Behind the rotor of a 2 kW servo motor, one part closes the housing, guides the rear bearing and carries the encoder. Zero is its joint with the housing; positive is rearward. Angles are seen from behind, with the connectors at 90°.

- Housing outline: four flats 67 mm wide and 100 mm across, with the corners cut back to a 101 mm circle. Its bore is 93 mm; M5 threads on a 108 mm circle at 32° and every 90°; a 3 mm dowel, 5 mm proud, on a 100 mm circle at 112°.
- Bearing 20 x 42 x 12 from −6 to +6 mm. It must slide as the shaft grows, against a 34 x 41 mm wave washer that gives 100 N at 2.5 mm.
- The 20 mm shaft passes through. Its circlip behind the bearing turns on a 27 mm circle and reaches +7.2 mm.
- Encoder cover: seat at +12 mm, bore 69 mm, four M3 screws on an 89 mm circle at 45°.
- Encoder feet: two M3 screws at +12 mm, 27 mm from the axis at 0° and 180°.
- Wiring reaches −6.8 mm. The rubber grommet that brings it through the housing's wall, at 82°, stands into the bore and reaches −5.6 mm.
- Bearing load 116 N; IP65; 20,000 yearly.

The bearing straddles the joint, so its hub reaches forward inside the spigot and only half of the bearing's width adds length behind. The hub ends at −6 mm, just clear of the wiring. The spigot ends at −5.5 mm, 0.1 mm short of the grommet, so it can't be made longer. The hub's floor at +8.5 mm leaves exactly 2.5 mm for the wave washer, and a 3.5 mm wall remains behind.

A380 die casting suits the volume and forms the web, four ribs and screw bosses together. Joint, bearing seat and cover collar are then turned. The spigot is 92.96 mm and the collar 68.96 mm, each 0.04 mm under its bore, and each has an O-ring groove.

The cover's screws lie outside its O-ring, so their holes are blind; a through hole would let water into the motor. The encoder's two screws lie inside that ring, and their holes may go through, in bosses that give 7 mm of thread. Notches take the M5 heads and leave 3.5 mm of metal under them.

The model, in CadQuery:

```python
"""Rear shield. Zero is its joint with the housing, and z points to the rear.
REAR_SEAM, COVER_SEAM and REAR_BEARING_Z count from the motor's mounting face, negative to the rear; TIE_ANGLE and DOWEL_ANGLE are seen from the front."""

import cadquery as cq
from math import cos, radians, sin, tan

PITCH = {2: 0.4, 3: 0.5, 4: 0.7, 5: 0.8, 6: 1.0}
CLEARANCE = {2: 2.4, 3: 3.4, 4: 4.5, 5: 5.5}
DRILL_POINT = 140
LEAD_IN = 0.5
STOCK = 0.5  # on the machined faces of the die castings
FRAME = 100
PILOT_D = 95
REAR_SEAM = -145
COVER_SEAM = -157
FLAT_W, WAIST_D, EDGE_R = 67, 101, 3.5
BORE_D = 93
TIE_CIRCLE = 108
TIE_ANGLE = 58
NOTCH_W = 10.4
REAR_NOTCH = 3.5
SPIGOT_D, SPIGOT_L = BORE_D - 0.04, 5.5
GLAND_DEEP = 1.15
GLAND_W = 2.15
GLAND_AT = 1.5
DOWEL_D = 3
DOWEL_CIRCLE = 100
DOWEL_ANGLE = 68
DOWEL_HOLE = 3.1
DOWEL_DEEP = 5.5
POCKET_D = 87
RIB_T = 3
LOBE_WALL, LOBE_POCKET, LOBE_FLOOR = 2, (10.5, 19), 3  # the lobes are cored
DOWEL_LEAD = 8
REAR_LOBES, REAR_BOSS_D, REAR_T = 9, 97, REAR_SEAM - COVER_SEAM
REAR_BEARING, REAR_BEARING_Z = (20, 42, 12), -139  # 6004
REAR_FLOOR, REAR_THROAT_D, REAR_HUB_D, FOOT_BOSS_H = 8.5, 22, 50, 3.5
COLLAR_D, COLLAR_ID, COLLAR_L = 68.96, 63, 5  # spigot for the cover
COVER_CIRCLE, COVER_THREAD = 89, 8
FOOT_CIRCLE = 54


def polar(radius, angle):
    return radius * cos(radians(angle)), radius * sin(radians(angle))


def circle_of(diameter, count, start=0):
    return [polar(diameter / 2, start + 360 * k / count) for k in range(count)]


def turned(points):
    """The solid revolved about z, from its (radius, z) corners."""
    return cq.Workplane("XZ").polyline(points).close().revolve(360, (0, 0), (0, 1))


def about_z(body, angle):
    return body.rotate((0, 0, 0), (0, 0, 1), angle)


def drill_tip(diameter):
    return diameter / 2 / tan(radians(DRILL_POINT / 2))


def tap_drill(size, thread):
    """Diameter and full depth of the hole under a blind thread."""
    return size - PITCH[size], thread + 2 * PITCH[size]


def blind_hole(diameter, depth):
    return turned([(0, 0), (diameter / 2, 0), (diameter / 2, -depth), (0, -depth - drill_tip(diameter))])


def tapped_hole(size, thread):
    drill, depth = tap_drill(size, thread)
    return turned([(0, 0), (size / 2, 0), (size / 2, -thread), (drill / 2, -thread), (drill / 2, -depth), (0, -depth - drill_tip(drill))])


TIES = circle_of(TIE_CIRCLE, 4, TIE_ANGLE)
REAR_TIES = [(-x, y) for x, y in TIES]
DOWEL = polar(DOWEL_CIRCLE / 2, DOWEL_ANGLE)
REAR_DOWEL = (-DOWEL[0], DOWEL[1])
COVER_SCREWS = circle_of(COVER_CIRCLE, 4, 45)
FEET = circle_of(FOOT_CIRCLE, 2)


def frame_outline(inset=0.0):
    """Four flats with relieved corners: the outline of the housing and of the shield where it meets it."""
    return (
        cq.Sketch()
        .rect(FRAME - 2 * inset, FLAT_W - 2 * inset)
        .rect(FLAT_W - 2 * inset, FRAME - 2 * inset)
        .circle(WAIST_D / 2 - inset)
        .rect(FRAME - 2 * inset, FRAME - 2 * inset, mode="i")
        .clean()
        .vertices()
        .fillet(EDGE_R)
    )


def spigot(diameter, face, length, outside):
    """The turned line of a joint face and its spigot, from the outside to the spigot's end; length is signed."""
    r, way = diameter / 2, (1 if length > 0 else -1)
    return [(outside, face), (r, face), (r, face + length - way * LEAD_IN), (r - LEAD_IN, face + length)]


def gland(diameter, face, way):
    """The O-ring groove of a spigot."""
    r, near, far = diameter / 2, face + way * GLAND_AT, face + way * (GLAND_AT + GLAND_W)
    return [(r + 1, near), (r - GLAND_DEEP, near), (r - GLAND_DEEP, far), (r + 1, far)]


def notch(floor, top, spread):
    """The room for a tie screw's head, open toward +y, with draft."""
    low, high = NOTCH_W - spread, NOTCH_W + spread
    return (
        cq.Workplane("XY", origin=(0, NOTCH_W, floor))
        .slot2D(2 * NOTCH_W + low, low, 90)
        .workplane(offset=top - floor)
        .slot2D(2 * NOTCH_W + high, high, 90)
        .loft(ruled=True)
    )


def rib(inner, outer, floor, top):
    """A drafted radial rib along +x."""
    return (
        cq.Workplane("YZ", origin=(inner, 0, 0))
        .polyline([(-RIB_T / 2 - 0.3, floor), (RIB_T / 2 + 0.3, floor), (RIB_T / 2 - 0.3, top), (-RIB_T / 2 + 0.3, top)])
        .close()
        .extrude(outer - inner)
    )


def boss(foot_d, floor, top):
    """A boss with 3 degrees of draft."""
    return turned([(0, floor), (foot_d / 2, floor), (foot_d / 2 - abs(top - floor) * tan(radians(3)), top), (0, top)])


def lobe_pockets(face, floor, hand):
    """Cored from the joint face: a pocket in each lobe that has no screw, and a lead for the dowel's hole beside each screw. hand is 1 or -1; -1, as used here, mirrors them left to right."""
    x, y = FRAME / 2 - LOBE_WALL, FLAT_W / 2 - LOBE_WALL
    corners = [(hand * u, v) for u, v in ((x, y - LOBE_POCKET[1]), (x - LOBE_POCKET[0], y), (x, y))][::-hand]
    outline = cq.Sketch().polygon([*corners, corners[0]]).vertices().fillet(1.5)
    pocket = (
        cq.Workplane("XY", origin=(0, 0, face - STOCK))
        .placeSketch(outline)
        .extrude(floor - face + STOCK, taper=3)
        .faces(">Z")
        .edges()
        .fillet(0.6)
    )
    lead = cq.Solid.makeCone(
        DOWEL_D / 2, DOWEL_D / 2 - 0.3, min(floor - face, DOWEL_LEAD) + STOCK, cq.Vector(hand * DOWEL[0], DOWEL[1], face - STOCK)
    )
    pocket = pocket.union(cq.Workplane(obj=lead))
    return [about_z(pocket, 90 * k) for k in range(4)]


def turned_away(line, to):
    """All that lies between a turned line and the level `to`."""
    return turned([*line, (line[-1][0], to), (line[0][0], to)])


REAR_HUB_END = REAR_SEAM - REAR_BEARING_Z
REAR_JOINT = [*spigot(SPIGOT_D, 0, -SPIGOT_L, FRAME * 0.62), (POCKET_D / 2 - 0.5, -SPIGOT_L)]
REAR_SEAT = [(REAR_HUB_D / 2 + 1, REAR_HUB_END), (REAR_BEARING[1] / 2 + LEAD_IN, REAR_HUB_END), (REAR_BEARING[1] / 2, REAR_HUB_END + LEAD_IN),
             (REAR_BEARING[1] / 2, REAR_FLOOR), (REAR_THROAT_D / 2, REAR_FLOOR), (REAR_THROAT_D / 2, REAR_T + 1)]
COVER_JOINT = [*spigot(COLLAR_D, REAR_T, COLLAR_L, REAR_BOSS_D / 2 + 1), (COLLAR_ID / 2 - 0.5, REAR_T + COLLAR_L)]


def rear_cores():
    return lobe_pockets(0, REAR_LOBES - LOBE_FLOOR, -1)


def rear_shield_casting():
    """As it leaves the die, which parts at the joint face. Its z points to the rear."""
    face, hub, end, seat = -STOCK, REAR_HUB_END - STOCK, -SPIGOT_L - STOCK, REAR_BEARING[1] / 2
    casting = (
        cq.Workplane("XY")
        .placeSketch(
            frame_outline().moved(cq.Location(cq.Vector(0, 0, face))),
            frame_outline(0.17).moved(cq.Location(cq.Vector(0, 0, REAR_LOBES))),
        )
        .loft(ruled=True)
    )
    casting = casting.cut(cq.Workplane("XY").circle(PILOT_D / 2).extrude(REAR_T, both=True))
    casting = casting.union(turned([  # round boss and collar behind; spigot, pocket and bearing hub in front
        (REAR_BOSS_D / 2, face), (REAR_BOSS_D / 2, REAR_LOBES), (REAR_BOSS_D / 2 - 0.1, REAR_T + STOCK), (COLLAR_D / 2 + STOCK + 0.2, REAR_T + STOCK),
        (COLLAR_D / 2 + STOCK, REAR_T + COLLAR_L + STOCK), (COLLAR_ID / 2 + 0.4, REAR_T + COLLAR_L + STOCK), (COLLAR_ID / 2, REAR_T),
        (REAR_THROAT_D / 2 - STOCK, REAR_T), (REAR_THROAT_D / 2 - STOCK + 0.2, REAR_FLOOR - STOCK), (seat - 0.9, REAR_FLOOR - STOCK), (seat - 0.3, hub),
        (REAR_HUB_D / 2, hub), (REAR_HUB_D / 2 + 0.7, REAR_FLOOR - 1), (REAR_HUB_D / 2 + 1.7, REAR_FLOOR), (POCKET_D / 2 - 1.7, REAR_FLOOR),
        (POCKET_D / 2 - 0.7, REAR_FLOOR - 1), (POCKET_D / 2, end), (SPIGOT_D / 2 + STOCK, end), (SPIGOT_D / 2 + STOCK + 0.2, face)]))
    web = rib(seat + 3, POCKET_D / 2 + 1, REAR_FLOOR + 0.5, 3)
    for k in range(4):
        casting = casting.union(about_z(web, 45 + 90 * k))
    for x, y in circle_of(COVER_CIRCLE - 3, 4, 45):
        casting = casting.union(boss(7, REAR_FLOOR + 0.5, 1).translate((x, y, 0)))
    for x, y in FEET:
        casting = casting.union(boss(8, REAR_FLOOR + 0.5, REAR_FLOOR - FOOT_BOSS_H).translate((x, y, 0)))
    room = notch(REAR_NOTCH, REAR_T + STOCK, 0.4).translate((*REAR_TIES[0], 0))
    for k in range(4):
        casting = casting.cut(about_z(room, 90 * k))
    for core in rear_cores():
        casting = casting.cut(core)
    return casting


shield = rear_shield_casting()
for line, to in ((REAR_JOINT, -SPIGOT_L - 1), ([*REAR_SEAT, (0, REAR_T + 1)], REAR_HUB_END - 1), (COVER_JOINT, REAR_T + COLLAR_L + 1)):
    shield = shield.cut(turned_away(line, to))
for groove in (gland(SPIGOT_D, 0, -1), gland(COLLAR_D, REAR_T, 1)):
    shield = shield.cut(turned(groove))
shield = shield.cut(cq.Workplane("XY").pushPoints(REAR_TIES).circle(CLEARANCE[5] / 2).extrude(FRAME, both=True))
for x, y in COVER_SCREWS:
    shield = shield.cut(tapped_hole(3, COVER_THREAD).translate((x, y, REAR_T)))
shield = shield.cut(cq.Workplane("XY").pushPoints(FEET).circle(3 / 2).extrude(FRAME, both=True))
shield = shield.cut(blind_hole(DOWEL_HOLE, DOWEL_DEEP).rotate((0, 0, 0), (1, 0, 0), 180).translate((*REAR_DOWEL, 0)))

result = shield
```
